One of two blades on a toy quadcopter's clockwise rotor, as seen from above. It hangs loose, so that spin throws it out and a knock folds it back.
- Pivot: a 3.2 mm post, 5.3 mm from the rotor's axis, between two plates 2.4 mm apart. The blade must never be clamped.
- It swings at least 110° each way. A boss 3.5 mm across stands on the rotor's axis.
- Tip within 65 mm of the axis; the next rotor is 142 mm away.
- Height: at most 3 mm above and below the middle of the pivot, so that it clears the arm and stows under another.
- Two blades lift 45 g at 7,400 rpm, for 4.6 mN·m at most.
- It meets fingers and furniture, and is replaced by the user.
- 1.2 million a year.

PP bends where a stiffer plastic would chip, and it is light, so a knock carries less energy. Injection moulding gives the twisted section in one shot.

The blade reaches 54 mm from its pivot, about 59 from the axis, which leaves over 20 mm to the next rotor. It is some 13 mm wide near the root, where the air is slow, and 7 at the tip. Pitch rises to about 20° along the middle and eases to 19° at the tip. The section is thin and cambered, about 1 mm thick in the middle and 0.7 to 0.8 at the edges. The tip meets fingers at 46 m/s, and edges cut square would strike them with sharp corners, so both corners of the leading edge, the trailing edge and the tip are rounded to 0.3 mm.

The eye is 2.2 mm thick in a 2.4 mm gap, with a 3.4 mm hole on the 3.2 mm post, so it always swings freely. Its end is rounded to 3 mm and meets the centre boss only at 116°.

At full speed about 0.5 g pulls outward with some 8 N. Beside the hole that is 8 / (2.6 x 2.2) = 1.4 MPa.

CAD program (CadQuery, mm):

```python
"""Blade A."""

import math
import cadquery as cq

HUB_W = 6.0
PIVOT_D = 3.2
BLADE_EYE = 2.2
BLADE_L = 54.0
BLADE_PLAN = [(0, -2.6), (4.4, -2.9, 2), (13.2, -7.9, 9), (BLADE_L - 0.4, -3.0, 2.6), (BLADE_L + 0.3, 3.8, 2.6), (13.5, 5.9, 12), (4.4, 2.9, 2), (0, 2.6)]
BLADE_ROWS = [(-14, 0, 0.05), (-4, 1, 0.1), (6, 9, 0.5), (16, 17, 1.3), (26, 20, 1.7), (36, 20.5, 1.9), (46, 20, 2.0), (56, 19, 2.0), (66, 17, 2.0)]  # station, pitch, camber over a chord of 18
BLADE_DROOP = 0.016
EDGE_R = 0.3  # on both corners of the edges and the tip, which meet fingers


def both(half):
    """A whole outline from its right half."""
    return [*half, *((p[0], -p[1], *p[2:]) for p in half[::-1] if p[1])]


def outline(points, z=0.0):
    """A closed wire through corners (x, y, radius)."""
    p = [cq.Vector(q[0], q[1], 0) for q in points]
    wire = cq.Workplane("XY", origin=(0, 0, z))
    for k, q in enumerate(points):
        a, b = (p[k] - p[k - 1]).normalized(), (p[(k + 1) % len(p)] - p[k]).normalized()
        turn = math.atan2(a.cross(b).z, a.dot(b))
        left = cq.Vector(-a.y - b.y, a.x + b.x, 0).normalized()
        r = q[2] if len(q) > 2 else 0
        run = r * abs(math.tan(turn / 2))
        start = p[k] - a * run
        wire = wire.lineTo(start.x, start.y) if k else wire.moveTo(start.x, start.y)
        if r:
            middle = p[k] + left * math.copysign(r / math.cos(turn / 2) - r, turn)
            end = p[k] + b * run
            wire = wire.threePointArc((middle.x, middle.y), (end.x, end.y))
    return wire.close()


def plate(points, z0, z1):
    return outline(points, z0).extrude(z1 - z0)


def blade_line(x, pitch, camber, lift, edge_lift):
    """Three points of the cambered section, lifted at the middle and at the edges."""
    rise = math.tan(math.radians(pitch))
    return [cq.Vector(x, y - 1, y * rise - x * BLADE_DROOP + (edge_lift - camber * 0.4 if y else lift + camber * 0.6)) for y in (-9, 0, 9)]


def blade():
    """The middle of the pivot is the origin; the rotor's axis is at x = -5.3. Leading edge at +y, for an anticlockwise rotor: blade A is the mirror image, made at the end."""
    sections = []
    for row in BLADE_ROWS:
        t = 0.55 - row[0] / 400
        top, under = blade_line(*row, t, 0.2), blade_line(*row, -t, -0.2)
        sections.append(
            cq.Wire.assembleEdges(
                [
                    cq.Edge.makeThreePointArc(*top),
                    cq.Edge.makeLine(top[2], under[2]),
                    cq.Edge.makeThreePointArc(*under[::-1]),
                    cq.Edge.makeLine(under[0], top[0]),
                ]
            )
        )
    eye = both([(-HUB_W / 2, HUB_W / 2, HUB_W / 2 - 0.05), (5.5, HUB_W / 2, 8), (10.6, 1.3, 1.5)])
    return (
        cq.Workplane(obj=cq.Solid.makeLoft(sections))
        .intersect(plate(BLADE_PLAN, -5, 5))
        # All round the blade, above and below, but for the root's end, which lies inside the eye
        .edges()
        .filter(lambda e: e.Center().x > 0.1 and abs(e.tangentAt(0.5).z) < 0.9)
        .fillet(EDGE_R)
        .union(plate(eye, -BLADE_EYE / 2, BLADE_EYE / 2))
        .cut(cq.Workplane("XY").circle(PIVOT_D / 2 + 0.1).extrude(10, both=True))
    )


part = blade()

result = part.mirror("XZ")
```
